This rotor turns a robot's base. Measure from its mid-plane, along the axis.

- Chamber: 152 wide between covers; seals bear on the ends of a 140 mm hub.
- Both sides: a glide ring that seals on the 100 mm shaft from 82 to 86, a roller bearing of 100 bore from 94 to 131, kept by a DIN 471 ring, then a shaft seal of 100 bore that ends at 148.
- Vane: one, its root 58 wide, seated 56 from the axis. Ten M12 screws stand in two rows 17 off centre, at 0, ±30 and ±60, and reach 22 into the rotor. An 8 mm dowel sits in the middle.
- One end: a coupling sleeve, module 2.5 with 36 teeth, shrunk onto a spline from 175 to 233. The sleeve begins at 153, and its teeth grip from 175 to 215.
- A still 20 mm rod passes right through.

Stall torque is 11.2 kN m, in both directions. The oil, at 155 bar, also pushes the rotor sideways with 448 kN. 250 a year.

Side load sets the journals. Each bearing takes 224 kN, 36.5 mm outside the hub's end, which gives 8.2 kN m and about 84 MPa in the 100 mm shaft. Torque sets the other end: the 83 mm neck behind the spline, with its bore, sees about 100 MPa in shear. Both call for 42CrMo4.

The corner between each journal and the hub has a 2 mm radius, as the bending peaks just there, and reverses with the torque. A sharp corner would raise 84 MPa about four times, to some 340, which is all that this steel endures at this size. On the sleeve's side the torque adds 57 MPa in shear, which a sharp corner would raise about three times: together they would come to some 450 MPa, well past it. The radius keeps the bending down to about 210 MPa, and bending and torque together to about 290. The designer of the seals on the hub's ends is asked for a 2 mm chamfer in their bores, to clear it.

Hub, shaft and spline are one piece, turned from bar, so no joint can work loose under reversing torque. Bearing seats are ground to 100.02 for a tight fit.

The vane stands in a slot 58 wide and 14 deep at its middle, whose 7.7 mm walls take its push while the screws keep its root shut. The threads are 25 deep, for 22 of screw.

A 22 mm neck gives the hob its run-out, with a 5 mm radius at the shoulder. The teeth are cut 0.02 mm oversize, so that the sleeve grips when it cools. A 25 mm bore leaves 2.5 mm all round the still rod.

The part in build123d (millimetres):

```python
"""Base rotor."""

import math
from collections import namedtuple
from build123d import *

LEAD = 1
SEAT, SMALL_SEAT = 0.02, 0.015  # interference under a bearing's ring: k5 to m5 on a shaft (over and up to 30), M7 in a bore
SEAL_LEAD = 20
LEAD_WIDE = 1.5
Chamber = namedtuple("Chamber", "bore hub width journal vane seat seal bar strip land screw screw_length screw_seat screw_rows screws_at pin")
MAIN = Chamber(240, 140, 152, 100, 58, 56, 8, 8, 3, 20, 12, 70, 104, 17, (-60, -30, 0, 30, 60), 8)
Cover = namedtuple("Cover", "d thick bolts bolt bolt_circle seal_wide seal_cord glide bearing_d bearing_wide seat_deep ring_d cord lip lip_at drain_angle drain_at")
MAIN_COVER = Cover(350, 60, 12, 20, 312, 6, 3, (111, 4.2), 150, 37, 42, 250, 4, (100, 150, 12), 72, 345, 51)  # NCF 3020
Teeth = namedtuple("Teeth", "module count long neck radius backlash")  # involute splines
DRIVE_SPLINE = Teeth(2.5, 36, 58, 22, 5, 0.02)
SHRUNK_SPLINE = DRIVE_SPLINE._replace(backlash=-0.02)
MAIN_FACE = MAIN.width / 2 + MAIN_COVER.thick
MAIN_BEARING_TOP = MAIN_FACE - MAIN_COVER.seat_deep + MAIN_COVER.bearing_wide
MAIN_PROUD = MAIN_COVER.lip_at - MAIN_COVER.thick
MAIN_JOURNAL_END = MAIN_FACE + MAIN_PROUD + 5
MAIN_DRIVE_END = MAIN_JOURNAL_END + DRIVE_SPLINE.neck + DRIVE_SPLINE.long
Clip = namedtuple("Clip", "shaft thick groove back lug gap")  # DIN 471
MAIN_CLIP = Clip(100, 3, 96.5, 9, 9.6, 9.8)
STILL_ROD_WAY = 25
HUB_FILLET = 2  # at the root of the journals; a 2 mm chamfer in each corner seal's bore clears it
Metric = namedtuple("Metric", "pitch clear head counterbore key spanner")
METRIC = {3: Metric(0.5, 3.4, 5.5, 6.5, 2.5, 5.5), 4: Metric(0.7, 4.5, 7, 8, 3, 7), 5: Metric(0.8, 5.5, 8.5, 9.5, 4, 8), 6: Metric(1, 6.6, 10, 11, 5, 10),
          8: Metric(1.25, 9, 13, 15, 6, 13), 10: Metric(1.5, 11, 16, 18, 8, 16), 12: Metric(1.75, 13.5, 18, 20, 10, 18), 14: Metric(2, 15.5, 21, 24, 12, 21),
          16: Metric(2, 17.5, 24, 26, 14, 24), 20: Metric(2.5, 22, 30, 33, 17, 30)}
PAIR = (-1, 1)
FLIP = Rot(0, 180, 0)
FACING = {"+Z": Rot(0, 0, 0), "-Z": FLIP, "+X": Rot(0, 90, 0), "-X": Rot(0, -90, 0), "+Y": Rot(-90, 0, 0), "-Y": Rot(90, 0, 0)}


def tan(degrees):
    return math.tan(math.radians(degrees))


def polar(radius, degrees):
    return radius * math.cos(math.radians(degrees)), radius * math.sin(math.radians(degrees))


def on(side, level, points=((0, 0),)):
    """Places on a face that looks toward side; the points give the two other coordinates, in the order x, y, z."""
    k = "XYZ".index(side[1])
    return [Pos(*p[:k], level, *p[k:]) * FACING[side] for p in points]


Holes = namedtuple("Holes", "name places d depth through tap pitch thread reamed sink_d sink", defaults=(False, 0, 0, 0, False, 0, 0))


def drilled(name, places, d, depth, through=False, seat=(0, 0)):
    return Holes(name, places, d, depth, through, sink_d=seat[0], sink=seat[1])


def tapped(name, places, size, thread, through=False, pitch=None):
    pitch = pitch or METRIC[size].pitch
    return Holes(name, places, round((size - pitch) * 20) / 20, thread if through else thread + math.ceil(3 * pitch), through, size, pitch, thread)


def reamed(name, places, d, depth, through=False):
    return Holes(name, places, d, depth, through, reamed=True)


def drill(*patterns):
    """Cuts patterns of holes into the part that is being built."""
    for h in patterns:
        mouth = (h.tap or h.d) / 2
        points = [(0, 1), *([(h.sink_d / 2, 1), (h.sink_d / 2, -h.sink), (mouth, -h.sink)] if h.sink else [(mouth, 1)])]
        if h.through:
            points += [(mouth, -h.depth - 0.5), (0, -h.depth - 0.5)]
        else:
            points += [(mouth, -h.thread), (h.d / 2, -h.thread)] * bool(h.tap) + [(h.d / 2, -h.depth), (0, -h.depth - h.d / 2 / tan(59) * (h.d <= 25))]
        cutter = Solid.revolve(Face(Wire.make_polygon([(r, 0, z) for r, z in points])), 360, Axis.Z)
        with Locations(*h.places):
            add(cutter, mode=Mode.SUBTRACT)


def outline(*corners, plane=Plane.XY):
    """A polygon of (x, y) or (x, y, edge): a positive edge is a chamfer, a negative one a radius."""
    with BuildSketch() as sketch:
        Polygon(*[c[:2] for c in corners], align=None)
        for x, y, edge in [c for c in corners if len(c) > 2 and c[2]]:
            corner = sketch.vertices().sort_by_distance((x, y, 0))[0]
            chamfer(corner, edge) if edge > 0 else fillet(corner, -edge)
    face = sketch.face()
    return plane.location * (face if face.normal_at().Z > 0 else -face)


def section(*corners):
    """The half section of a round piece, from (diameter, z) or (diameter, z, edge)."""
    return outline(*[(d / 2, *rest) for d, *rest in corners], plane=Plane.XZ)


def rectangle(x0, y0, x1, y1, radius=0, plane=Plane.XY):
    return outline((x0, y0, -radius), (x1, y0, -radius), (x1, y1, -radius), (x0, y1, -radius), plane=plane)


def tooth_half_angle(teeth, radius, thinner):
    pitch_r, pressure = teeth.module * teeth.count / 2, math.radians(20)
    at = math.acos(min(1, pitch_r * math.cos(pressure) / radius))
    return math.degrees((math.pi * teeth.module / 2 - thinner) / 2 / pitch_r + math.tan(pressure) - pressure - math.tan(at) + at)


def spline_tip(teeth):
    return teeth.module * (teeth.count + 2)


def spline_root(teeth):
    return teeth.module * (teeth.count - 2.5)


def cut_spline(teeth, z0, z1):
    """Cuts the gaps of an outside spline into the shaft that is being built."""
    radii = [spline_root(teeth) / 2, teeth.module * teeth.count / 2, spline_tip(teeth) / 2 + 0.1]
    flank = [(r, tooth_half_angle(teeth, r, teeth.backlash)) for r in radii]
    step = 360 / teeth.count
    with BuildSketch() as gap:
        with BuildLine():
            left, right = ThreePointArc(*[polar(r, a) for r, a in flank]), ThreePointArc(*[polar(r, step - a) for r, a in flank])
            Line(left @ 0, right @ 0)
            Polyline(left @ 1, polar(radii[-1] + 1, step / 2), right @ 1)
        make_face()
    extrude([Pos(0, 0, z0) * Rot(0, 0, step * k) * gap.face() for k in range(teeth.count)], z1 - z0, dir=(0, 0, 1), mode=Mode.SUBTRACT)


def seal_lead(d, z, way, wide=LEAD_WIDE, slope=SEAL_LEAD):
    """The corners of the cone at an end that looks along way, over which a seal slides; a negative width opens a bore."""
    return [(d, z - way * abs(wide) / tan(slope)), (d - 2 * wide, z)]


def clip_groove(clip, d, z, way=1):
    """The corners of a circlip's groove that starts at z on a diameter d."""
    return [(d, z), (clip.groove, z), (clip.groove, z + way * (clip.thick + 0.15)), (d, z + way * (clip.thick + 0.15))]


def dowel_holes(name, places, d, half):
    return reamed(name, places, d, half + 1)


def journal(c):
    return c.journal + (SEAT if c.journal > 30 else SMALL_SEAT)


def hub_corners(c, radius=0):
    half = c.width / 2
    return [(journal(c), -half, -radius), (c.hub, -half), (c.hub, half), (journal(c), half, -radius)]


def splined_end(teeth, shoulder_d, z, way):
    """The corners from a shoulder at z over the hob's run-out to the shaft's end."""
    neck, start, end = math.floor(spline_root(teeth) - 0.5), z + way * teeth.neck, z + way * (teeth.neck + teeth.long)
    lead = min(LEAD_WIDE, math.floor(shoulder_d - spline_tip(teeth)) / 2)
    return [*seal_lead(shoulder_d, z, way, lead), (neck, z, -teeth.radius), (neck, start), (spline_tip(teeth), start), (spline_tip(teeth), end, LEAD), (0, end)]


def vane_screws_at(c):
    return [(k * c.screw_rows, z) for k in PAIR for z in c.screws_at]


def vane_seat_holes(c, side):
    """The threads in a rotor's slot, and the dowel that sets the vane's end play."""
    engaged, face = c.screw_length - (c.screw_seat - c.seat), "+X" if side > 0 else "-X"
    return [tapped("vane screws", on(face, side * c.seat, vane_screws_at(c)), c.screw, math.ceil(engaged + 1.5 * METRIC[c.screw].pitch)), dowel_holes("vane dowel", on(face, side * c.seat), c.pin, c.pin)]


def main_rotor_section():
    """A split filler ring lies in each circlip's groove while the glide ring passes over it."""
    d = journal(MAIN)
    return section(*splined_end(DRIVE_SPLINE, d, -MAIN_JOURNAL_END, -1)[::-1], *clip_groove(MAIN_CLIP, d, -MAIN_BEARING_TOP, -1)[::-1], *hub_corners(MAIN, HUB_FILLET),
                   *clip_groove(MAIN_CLIP, d, MAIN_BEARING_TOP), *seal_lead(d, MAIN_JOURNAL_END, 1), (0, MAIN_JOURNAL_END))


BASE_ROTOR_SPLINES, SHOULDER_ROTOR_SPLINES = ([(teeth, -MAIN_DRIVE_END, teeth.long - MAIN_DRIVE_END)] for teeth in (SHRUNK_SPLINE, DRIVE_SPLINE))


def still_rod_way(top, long):
    return drilled("way for the still rod", on("+Z", top), STILL_ROD_WAY, long, through=True)


c = MAIN
profile = main_rotor_section()
sides = [1]
splines = BASE_ROTOR_SPLINES
holes = [still_rod_way(MAIN_JOURNAL_END, MAIN_JOURNAL_END + MAIN_DRIVE_END)]

with BuildPart() as shaft:
    revolve(profile)
    for side in sides:
        extrude(rectangle(side * c.seat, -c.vane / 2, side * c.hub, c.vane / 2), c.width / 2, both=True, mode=Mode.SUBTRACT)
        drill(*vane_seat_holes(c, side))
    for teeth, z0, z1 in splines:
        cut_spline(teeth, z0, z1)
    drill(*holes)

result = shaft.part
```
